Behind the rear panel of a 5 kW, 13.56 MHz generator, this part is the earthed outer conductor of a 50 ohm line round a 7 mm inner conductor, and it holds the RF socket. From the line's axis at the panel's inner face, the socket's 32 mm square flange seats there through a cut-out, with four M3 screws on a 24.7 mm square and a 16 mm bore; the panel has two 5.5 mm holes 21 mm to each side and 15 mm below. A PTFE bead 18.08 mm in diameter and 6 mm long must centre the line just short of its head, which begins 54.5 mm in. A 53 x 52 mm board, with M3 screws on a 42 mm square, lies 19 mm above the axis and hangs two wire loops 21.5 mm long, 7.5 mm wide overall, to 7.25 mm above it. Plugging in pushes with 300 N; room is 31 mm each side and 26 mm below; 600 a year.

One solid block keeps socket, line and pick-up board in line and gives the return current an unbroken path. I mill it from 6061 bar, 55 x 40 x 54 mm. The 16 mm bore matches the socket's and gives 60 ln(16/7) = 49.6 ohm.

At the inner end the bore opens to 18 mm for 6 mm. The bead presses in with 0.08 mm of interference and stops on a 1 mm shoulder.

A pocket 30 x 28 mm and 13 mm deep is cut from the top. Its floor is 6 mm above the axis, so it breaks into the bore in a slot 10.6 mm wide, through which the loops face the line. They have 3.25 mm free at each end.

The socket and board screws have M3 threads 8 mm deep, and the panel screws M5 threads 10 mm deep. A 300 N push tilts the block about its lower edge, 6 mm below the M5 screws, so each takes 300 x 21 / 6 / 2 = 525 N.

CAD program (CadQuery, mm):

```python
"""Coupler body."""

import cadquery as cq

RF_HOLES = 24.7
COUPLER_W, COUPLER_L, COUPLER_BELOW, COUPLER_ABOVE, COUPLER_POCKET = 55, 54, 21, 19, (30, 28, 13, 5.5)
COUPLER_HOLES, COUPLER_FIXING = 42, (42, -15)
LINE_BORE = 16
BEAD_D = 18
BEAD_L = 6

COUPLER_FEET = [(x, COUPLER_FIXING[1]) for x in (-COUPLER_FIXING[0] / 2, COUPLER_FIXING[0] / 2)]

TAP_DRILL, TAP_RUNOUT = {3: 2.5, 5: 4.2}, 3


def tapped(places, d, depth):
    """Blind threads, with the tap drill's run-out and point below them."""
    core, end = TAP_DRILL[d], depth + TAP_RUNOUT
    tool = (
        cq.Workplane("XZ")
        .polyline([
            (0, 0),
            (d / 2, 0),
            (d / 2, -depth),
            (core / 2, -depth),
            (core / 2, -end),
            (0, -end - 0.3 * core),
        ])
        .close()
        .revolve(360, (0, 0, 0), (0, 1, 0))
        .val()
    )
    return places.eachpoint(lambda at: tool.moved(at), True)


top = cq.Plane(origin=(0, COUPLER_ABOVE, -COUPLER_L / 2), xDir=(1, 0, 0), normal=(0, 1, 0))
width, length, depth, radius = COUPLER_POCKET

body = (
    cq.Workplane("XY")
    .box(COUPLER_W, COUPLER_BELOW + COUPLER_ABOVE, COUPLER_L, centered=(True, False, False))
    .translate((0, -COUPLER_BELOW, -COUPLER_L))
)
bore = cq.Workplane("XY").circle(LINE_BORE / 2).extrude(-COUPLER_L)
bead = cq.Workplane("XY", origin=(0, 0, -COUPLER_L)).circle(BEAD_D / 2).extrude(BEAD_L)
pocket = cq.Workplane(top).rect(width, length).extrude(-depth).edges("|Y").fillet(radius)

result = (
    body.cut(bore)
    .cut(bead)
    .cut(pocket)
    .cut(tapped(cq.Workplane("XY").rarray(RF_HOLES, RF_HOLES, 2, 2), 3, 8))
    .cut(tapped(cq.Workplane(top).rarray(COUPLER_HOLES, COUPLER_HOLES, 2, 2), 3, 8))
    .cut(tapped(cq.Workplane("XY").pushPoints(COUPLER_FEET), 5, 10))
)
```
